A motor in a robot's neck drives a countershaft by toothed belt at a quarter of its speed. The large wheel of this stage is needed. Lengths are along the shaft from the belt's middle.

1. The belt is 3GT, 6 mm wide and 240 mm long. The driving pulley has 14 teeth and flanges, and lies 59 mm away. An idler takes up the slack.
2. The shaft is 6 mm, with a flat 6 mm long and 0.5 mm deep, centred at -8.
3. The peak torque is 0.77 N m, in both directions.
4. Two plates 42 mm apart stand either side of the shaft. Each has a notch from -9.5 to +6.5 through which the wheel may pass.
5. A bearing support starts at +7.
6. The wheel must come off the shaft with a hex key. Five are needed a year.

A quarter of the speed from 14 teeth means 56 teeth, 52.7 mm across the tips. That is wider than the gap between the plates, so the toothed part runs out through their notches. Its 9 mm width leaves 2 mm to the nearer edge.

The driving pulley's flanges already guide the belt. This wheel needs none, and its face is 3 mm wider than the belt to allow for drift.

The blank is turned from aluminium 6061 with its bore, then the teeth are milled. It is anodised green.

A hub 16 mm across and 7 mm long stands on the side away from the bearing support. One M3 set screw in it meets the shaft's flat, clear of the teeth and within reach of a hex key. The peak torque is 0.77 N m / 3 mm = 257 N at the shaft's surface. The belt itself pulls only 29 N at the teeth.

The part in FreeCAD (millimetres):

```python
"""Counter pulley. z = 0 is the hub's free end; the belt's middle is at z = 11.5, and z runs towards the bearing support."""

import math
import FreeCAD as App
import Part
from FreeCAD import Vector

M3 = 3
LEAD_IN = 0.4
PITCH = 3
BELT_LAND = 0.38
GROOVE_W = 1.8
GROOVE_DEPTH = 1.17
TOOTH_EDGE = 0.25
COUNTER_TEETH = 56
SHAFT_D = 6
COUNTER_PULLEY_W, COUNTER_HUB_D, COUNTER_HUB_L = 9, 16, 7


def pitch_r(teeth):
    return teeth * PITCH / (2 * math.pi)


def tip_r(teeth):
    return pitch_r(teeth) - BELT_LAND


def groove_r(teeth):
    return tip_r(teeth) - GROOVE_DEPTH + GROOVE_W / 2


def polar(r, angle):
    return Vector(r * math.cos(angle), r * math.sin(angle), 0)


def toothed(teeth):
    """A pulley's section, with a groove on +x."""
    tip, groove = tip_r(teeth), groove_r(teeth)
    edge_r = tip - TOOTH_EDGE
    reach = GROOVE_W / 2 + TOOTH_EDGE
    # The rounded tooth edge touches the tip circle at this angle from the groove's middle
    angle = math.acos((edge_r**2 + groove**2 - reach**2) / (2 * edge_r * groove))

    centre = polar(edge_r, angle)
    outward = polar(1, angle)
    to_groove = (Vector(groove, 0, 0) - centre) * (1 / reach)
    between = outward + to_groove
    between.normalize()

    land_start = centre + outward * TOOTH_EDGE
    edge_middle = centre + between * TOOTH_EDGE
    groove_end = centre + to_groove * TOOTH_EDGE

    def mirrored(p):
        return Vector(p.x, -p.y, 0)

    tooth = [
        Part.Arc(mirrored(land_start), mirrored(edge_middle), mirrored(groove_end)).toShape(),
        Part.Arc(mirrored(groove_end), Vector(groove - GROOVE_W / 2, 0, 0), groove_end).toShape(),
        Part.Arc(groove_end, edge_middle, land_start).toShape(),
        Part.Arc(land_start, polar(tip, math.pi / teeth), polar(tip, 2 * math.pi / teeth - angle)).toShape(),
    ]
    edges = [e.rotated(Vector(0, 0, 0), Vector(0, 0, 1), 360 * i / teeth) for i in range(teeth) for e in tooth]
    return Part.Face(Part.Wire(edges))


def rims(piece, d):
    """The circular edges of that diameter, from the lowest up."""
    circles = [e for e in piece.Edges if isinstance(e.Curve, Part.Circle) and abs(2 * e.Curve.Radius - d) < 0.005]
    return sorted(circles, key=lambda e: e.CenterOfMass.z)


def set_screw_hole(outside_r):
    """A tapped hole along +x from the axis."""
    return Part.makeCylinder(M3 / 2, outside_r + 1, Vector(0, 0, 0), Vector(1, 0, 0))


pulley = Part.makeCylinder(COUNTER_HUB_D / 2, COUNTER_HUB_L)
section = toothed(COUNTER_TEETH).translated(Vector(0, 0, COUNTER_HUB_L))
pulley = pulley.fuse(section.extrude(Vector(0, 0, COUNTER_PULLEY_W))).removeSplitter()
pulley = pulley.cut(Part.makeCylinder(SHAFT_D / 2, COUNTER_HUB_L + COUNTER_PULLEY_W + 2, Vector(0, 0, -1)))
pulley = pulley.makeChamfer(LEAD_IN, [*rims(pulley, SHAFT_D), rims(pulley, COUNTER_HUB_D)[0]])
pulley = pulley.cut(set_screw_hole(COUNTER_HUB_D / 2).translated(Vector(0, 0, COUNTER_HUB_L / 2)))

result = pulley
Part.show(result)
```
